A walking toy dinosaur opens and shuts its mouth through 16 degrees. The lower jaw is two halves glued in the middle plane; this is the left one. Datum: the pivot axis, X forward, Y left, Z up, seam at y = 0, in mm.
- Head: a 5.2 bore on the axis from y = 15 to 19.5, where a cheek recess of radius 17.5 has its floor. A slot through that floor, 6.2 x 10.6 round (-5.1, 8.6), lets in the drive pin's post, and its ends stop the jaw. The throat has radius 17 below the axis and a flat face 17 ahead above it, from which a 3 mm lamp stands out at z = 10, to x = 19.7. Against the head, the jaw swings from 10 degrees up to 6 down. The snout ends 74 ahead.
- Right half: 2.6 pins, 3.5 long, at (30, -17) and (58, -19). A third at (-4.5, 9) reaches y = 4.7 and carries a drive rod 2 thick, centred on the seam.
- Tooth row: glued from x = 27 to 73 on the edge through (85, -12.5), (52, -10.5), (29, -4), (6.5, 16.5), with a tab 1.6 x 6 x 2.4 at (70, -11.3).
- Tongue: 2.6 pegs, 2 deep, at x = 36 and 56.
- It hangs far ahead of the feet, so keep it light.
- 100,000 a year.

Weight ahead of the feet is the enemy, so this is a hollow ABS shell with a 1.5 mm wall. It is injection moulded in a tool that opens along Y. Scales stay on the outside, and the inside follows the folds, so that they do not thin the wall. The furrows between the scales do thin it: they are up to 0.7 deep, and leave at least 0.8.

A 5 mm stud reaches in from the cheek to y = 15 and runs in the head's 5.2 bore. It is cored 2.4, which leaves its own wall 1.3 thick. The 8 mm boss behind it is still about 3 thick round the core, and the posts of the three sockets are solid where they meet the skin, nearly 6 across. On a 1.5 wall these can sink the surface outside, and only the scales help to hide it. Its shoulder stops 0.3 short of the recess floor, so the cheek does not rub.

The three pins of the right half enter sockets. Two begin at the seam. The one for the drive pin begins at y = 1.2, which leaves the 2 mm rod 0.2 of play on this side. The inside is opened to a radius of 19 or more round the throat, at least 2 clear of its round part. With the jaw up, the rear edge of the mouth's floor passes the flat face above by 1.3. The lamp stands out 2.7 from that face, so for 3 mm beside the seam the edge is cut back to x = 23, and passes more than 2 ahead of the lamp's tip.

The seam carries half of each tongue hole, 2.75 across, and half of the notch for the teeth's tab. Glue then locks teeth and tongue across both halves. The chin reaches 75 ahead, 1 more than the snout, so at the top of its swing it juts out in front and does not close under the snout.

The model, in CadQuery:

```python
"""Left jaw."""

import math
import cadquery as cq

HEAD_WALL = 1.5
DRAFT, SLIGHT = math.tan(math.radians(1)), math.tan(math.radians(0.7))  # on walls; on bosses, ribs and bores
SHUT_ANGLE = 4  # lean of an edge at which the mould's halves shut on each other
SHUT = math.tan(math.radians(SHUT_ANGLE))
CHEEK = 16.5
CHEEK_FLOOR = 19.5
THROAT = 17  # radius of the head between the cheeks
JAW_ROWS = [(-17, 24, -17, -19, 27, 3), (-5, 25, -5, -22, 30, 3), (8, 23, 8, -26, 30.5, 2.9), (21, 17, 21, -26, 29, 2.7), (34, 11, 34, -25, 26, 2.6),
            (48, 5, 48, -27, 23, 2.6), (59, 3, 59, -28, 20, 2.7), (66, 2, 66, -27, 16.5, 2.7)]
CHIN = 9
JAW_RELIEF = [(1.5, 14, 0, -2, 14, -10), (-1.2, 6, 22, -8, 32, -16)]
JAW_FOLDS = [(-1, 3, *line) for line in ((2, 10, 14, -6, 30, -18), (-6, 4, 6, -10, 20, -21), (14, 2, 28, -10, 42, -19), (-11, -2, -1, -13, 10, -21), (24, -5, 38, -14, 52, -20))]
GUM = [(85, -12.5, 0), (52, -10.5, 60), (29, -4, 30), (6.5, CHEEK, 12)]
GRAIN, FURROW = 7, 0.12  # pitch of the scales, which is 1 less on the jaw, and depth between them as a part of it
DOME = [(0.34, 0.94, 0.94), (0.64, 0.77, 0.76), (0.82, 0.58, 0.55), (0.93, 0.4, 0.3), (1, 0.22, 0)]  # run, breadth and height of a form's round end
LEAN = 0.05  # draft of the skin at its seam
LOWER_TAB = (70, -11.3)
TAB = (1.6, 6, 2.4)
TONGUE_PEGS = [(36, -5.6), (56, -10.4)]  # where they enter the jaw
PIN = 2.6
GUSSET = 1.2
PLAY = 0.2
JAW_PINS = [(30, -17), (58, -19)]
JAW_PIN = (-4.5, 9)
JAW_ROD_Y = -1
ROD_THICK = 2
JAW_STUD = 5


def totals(steps):
    """The running totals of the steps, from 0."""
    run = [0]
    for step in steps:
        run.append(run[-1] + step)
    return run


def passed(run, s):
    """How many of the running totals lie at or before s."""
    return sum(total <= s for total in run)


def rounded(row, depth, way):
    """Rows that close a form with a dome, `depth` beyond this row."""
    xa, za, xb, zb, w, na, nb = row
    x, z, span, out = (xa + xb) / 2, (za + zb) / 2, math.hypot(xb - xa, zb - za), []
    for run, wide, high in DOME:
        dx, dz = (za - zb) * way * depth * run / span, (xb - xa) * way * depth * run / span
        out.append((x + (xa - x) * wide + dx, z + (za - z) * wide + dz, x + (xb - x) * wide + dx, z + (zb - z) * wide + dz, w * high, 2 + (na - 2) * high, 2 + (nb - 2) * high))
    return out


def even(rows, step):
    """Rows at even steps, on curves that pass through the given ones without overshoot."""
    steps = [math.hypot(max(math.dist(a[:2], b[:2]), math.dist(a[2:4], b[2:4])), a[4] - b[4]) for a, b in zip(rows, rows[1:])]
    rates = [[(v - u) / h for u, v in zip(a, b)] for a, b, h in zip(rows, rows[1:], steps)]
    slopes = [rates[0], *([2 * p * q / (p + q) if p * q > 0 else 0 for p, q in zip(a, b)] for a, b in zip(rates, rates[1:])), rates[-1]]
    run, count, out = totals(steps), max(round(sum(steps) / step), 24), []
    for i in range(count):
        s = run[-1] * i / count
        k = passed(run, s) - 1
        t, h = (s - run[k]) / steps[k], steps[k]
        out.append([(1 + 2 * t) * (1 - t) ** 2 * a + t * (1 - t) ** 2 * h * p + t * t * (3 - 2 * t) * b + t * t * (t - 1) * h * q
                    for a, b, p, q in zip(rows[k], rows[k + 1], slopes[k], slopes[k + 1])])
    return out + [rows[-1]]


def inward(rows, wall):
    """The same rows, one wall further in."""
    out = []
    for k, (xa, za, xb, zb, w, na, nb) in enumerate(rows):
        p, q, span = rows[max(k - 1, 0)], rows[min(k + 1, len(rows) - 1)], math.hypot(xb - xa, zb - za)
        ex, ez = (xb - xa) / span, (zb - za) / span
        ahead = [abs((q[i] - p[i]) * ez - (q[i + 1] - p[i + 1]) * ex) for i in (0, 2)]
        a, b = (wall * min(math.dist(p[i:i + 2], q[i:i + 2]) / run, 1.5) for i, run in zip((0, 2), ahead))
        out.append((xa + ex * a, za + ez * a, xb - ex * b, zb - ez * b, w - wall * min(math.hypot(1, 2 * (q[4] - p[4]) / sum(ahead)), 1.5), na, nb))
    return out


def swell(x, z, relief):
    """Height of the relief at a place on the flank."""
    total = 0
    for height, reach, *line in relief:
        xs, zs = line[::2], line[1::2]
        if not (min(xs) - reach < x < max(xs) + reach and min(zs) - reach < z < max(zs) + reach):
            continue
        spots, near = list(zip(xs, zs)), reach
        for (x0, z0), (x1, z1) in zip(spots, spots[1:]):
            t = min(max(((x - x0) * (x1 - x0) + (z - z0) * (z1 - z0)) / ((x1 - x0) ** 2 + (z1 - z0) ** 2), 0), 1)
            near = min(near, math.hypot(x - x0 - t * (x1 - x0), z - z0 - t * (z1 - z0)))
        total += height * (1 - (near / reach) ** 2) ** 2
    return total


def furrow(x, z, pitch):
    """Depth of the hide's pattern: scales in staggered, uneven courses, with furrows between them."""
    i, j = round(x / pitch), round(z / pitch)
    near = sorted(math.hypot(x / pitch - a - 0.25 * math.sin(7 * a + 11 * b) - b % 2 * 0.4, z / pitch - b - 0.25 * math.sin(13 * a + 5 * b))
                  for a in range(i - 2, i + 2) for b in range(j - 1, j + 2))
    return FURROW * pitch * max(1 - (near[1] - near[0]) / 0.5, 0) ** 2


def faired(points):
    return [points[0], *(tuple((a + b * 4 + c) / 6 for a, b, c in zip(*three)) for three in zip(points, points[1:], points[2:])), points[-1]]


def form(rows, ends, inset=0.0, relief=(), folds=(), grain=0, step=2.5):
    """Half of a sculpted link, standing on y = 0: a surface through its rows, `inset` under the skin, closed by domes as deep as `ends`.
    It rises from its seam without an undercut, so that it leaves a mould along Y."""
    rows = [(*r, r[5]) for r in rows]
    rows = inward(rows, inset) if inset else rows
    step = grain / 4 if grain and not inset else step
    rows, grid = even(rounded(rows[0], ends[0] - inset, -1)[::-1] + rows + rounded(rows[-1], ends[1] - inset, 1), step), []
    count = max(round(max(math.dist(r[:2], r[2:4]) * 0.6 + 1.5 * r[4] for r in rows) / step), 14)
    for row, (xa, za, xb, zb, w, na, nb) in enumerate(rows):
        half, fine, points = math.hypot(xb - xa, zb - za) / 2, [], []
        for k in range(121):
            c, n = math.cos(k * math.pi / 120), na if k < 60 else nb
            rise = math.sin(k * math.pi / 120) ** (2 / n) if 0 < k < 120 else 0
            fine.append((-(half - min(LEAN * w, half / 4) * rise) * math.copysign(abs(c) ** (2 / n), c), rise))
        run = totals(math.hypot(b[0] - a[0], (b[1] - a[1]) * w) for a, b in zip(fine, fine[1:]))
        for k in range(count + 1):
            s = run[-1] * k / count
            i = min(passed(run, s), 120) - 1
            u, rise = (a + (b - a) * (s - run[i]) / (run[i + 1] - run[i]) for a, b in zip(fine[i], fine[i + 1]))
            x, z, fade = (xa + xb + (xb - xa) * u / half) / 2, (za + zb + (zb - za) * u / half) / 2, min(rise / 0.7, 1) * min(w / 8, 1)
            hide = 0 if inset else (swell(x, z, folds) - (grain and furrow(x, z, grain))) * min(max(min(row, len(rows) - 1 - row) - 4, 0) / 4, 1)
            points.append((x, rise * w + (swell(x, z, relief) + hide) * fade * fade * (3 - 2 * fade), z))
        grid.append(faired(points))
    net = [[cq.Vector(*point) for point in faired(line)] for line in zip(*grid)]
    skin = cq.Face.makeSplineApprox(net, tol=0, minDeg=3, maxDeg=3)
    seam = cq.Face.makeFromWires(skin.outerWire())
    return cq.Workplane(obj=cq.Solid.makeSolid(cq.Shell.makeShell([skin, seam])))


def outline(points, y, grow=0.0):
    """A closed wire of lines and arcs in the plane at y, through the corners (x, z, radius), moved outward by `grow`."""
    turn = math.copysign(1, sum(a[0] * b[1] - a[1] * b[0] for a, b in zip(points, points[1:] + points[:1])))
    corners = []
    for a, b, c in zip(points[-1:] + points[:-1], points, points[1:] + points[:1]):
        p = cq.Vector(b[0], b[1])
        u, v = (p - cq.Vector(a[0], a[1])).normalized(), (cq.Vector(c[0], c[1]) - p).normalized()
        side = u.cross(v).z
        radius = b[2] and max(b[2] + grow * turn * math.copysign(1, side), 0.3)
        tangent = abs(side) / (1 + u.dot(v))
        p = p + cq.Vector(u.y + v.y, -u.x - v.x) * (turn * grow / (1 + u.dot(v)))
        middle = p + (v - u).normalized() * (radius * (math.hypot(1, tangent) - 1)) if radius else p
        first, last = p - u * (radius * tangent), p + v * (radius * tangent)
        corners.append((radius, *((q.x, q.y) for q in (first, middle, last))))
    path = cq.Workplane("XZ", origin=(0, y, 0)).moveTo(*corners[-1][3])
    for radius, first, middle, last in corners:
        path = path.lineTo(*first)
        if radius:
            path = path.threePointArc(middle, last)
    return path.close().val()


def prism(points, y0, y1, grow=0.0, draft=DRAFT):
    """An outline drawn from y0 to y1; it narrows on the way by the draft, or widens if that is negative."""
    ends = [outline(points, y0, grow), outline(points, y1, grow - draft * abs(y1 - y0))]
    return cq.Workplane(obj=cq.Solid.makeLoft(ends, True))


def oblong(x0, x1, z0, z1, radius=0):
    return [(x0, z0, radius), (x1, z0, radius), (x1, z1, radius), (x0, z1, radius)]


def post(at, d, y0, y1, draft=DRAFT):
    """A round pin along Y, `d` across at y0, that narrows toward y1 by the draft."""
    length = abs(y1 - y0)
    return cq.Workplane(obj=cq.Solid.makeCone(d / 2, d / 2 - draft * length, length, cq.Vector(at[0], y0, at[1]), cq.Vector(0, y1 - y0, 0)))


def peg(at, d, y0, y1, lead=0.4, draft=SLIGHT):
    """A pin with a lead-in at y1."""
    end = y1 - math.copysign(lead, y1 - y0)
    return post(at, d, y0, end, draft).union(post(at, d - 2 * draft * abs(end - y0), end, y1, 1))


def seam_hole(x, d, z0, z1):
    """Half of a hole that runs along Z in a shell's seam."""
    return cq.Workplane("XY", origin=(x, 0, z0)).moveTo(d / 2, 0).threePointArc((0, d / 2), (-d / 2, 0)).close().extrude(z1 - z0)


DEEP = 60


def dowel(at, high=0.0, d=PIN, deep=12):
    """A post that takes the other half's pin, and leaves room on it up to y = high."""
    return post(at, d + 2.6, high, DEEP, -SLIGHT).cut(post(at, d + 0.12 + 0.04, high, high + deep, SLIGHT))


def gusset(at, angle, x0, x1, start):
    """A rib that braces a post along `angle`."""
    rib = prism(oblong(x0, x1, -GUSSET / 2, GUSSET / 2), start, DEEP, draft=-SLIGHT)
    return rib.rotate((0, 0, 0), (0, 1, 0), -angle).translate((at[0], 0, at[1]))


def tab_notch(at):
    (x, z), (long, wide, high) = at, TAB
    return cq.Workplane("XY").box(long + 0.1, wide / 2 + 0.05, 2 * high + 0.1, centered=(True, False, True)).translate((x, 0, z))


def gum(inset=0.0):
    return prism(GUM + [(-CHEEK, CHEEK, CHEEK - 0.5), (-CHEEK, -8.5, CHEEK - 4), (0, -35, 0), (GUM[0][0], -35, 0)], 0, 40, 0.3 - inset)


def jaw_form(inset=0.0):
    return form(JAW_ROWS, (6, CHIN), inset, JAW_RELIEF + JAW_FOLDS * bool(inset), JAW_FOLDS, GRAIN - 1).intersect(gum(inset))


r, floor = THROAT + 2.5, CHEEK_FLOOR + 0.6

inside = [dowel(at) for at in JAW_PINS] + [dowel(JAW_PIN, JAW_ROD_Y + ROD_THICK + PLAY)]
inside.append(gusset(JAW_PIN, 25, -5, 5, floor + 0.3))  # this post is also the jaw's stop
inside.append(
    post((0, 0), JAW_STUD + 3, CHEEK_FLOOR + 0.3, DEEP, -DRAFT)
    .union(peg((0, 0), JAW_STUD, 21, CHEEK_FLOOR - 4.5))
    .cut(post((0, 0), 2.4, CHEEK_FLOOR - 4.5, 28))
)

# room for the throat and its lamp
throat = prism([(r, 25, 0), (-25, 25, 0), (-25, -30, 0), (-5, -30, 0), (-1, -r, 0), (r, -r, r - 0.5)], 0, floor, (SHUT - DRAFT) * floor, SHUT)
room = jaw_form(HEAD_WALL).union(throat).union(prism(oblong(15, 23, 0, 12), 0, 3))
for solid in inside:
    room = room.cut(solid)
room = room.union(tab_notch(LOWER_TAB))
for x, z in TONGUE_PEGS:
    room = room.union(seam_hole(x, PIN + 0.15, z - 3, z + 2))

result = jaw_form().cut(room)
```
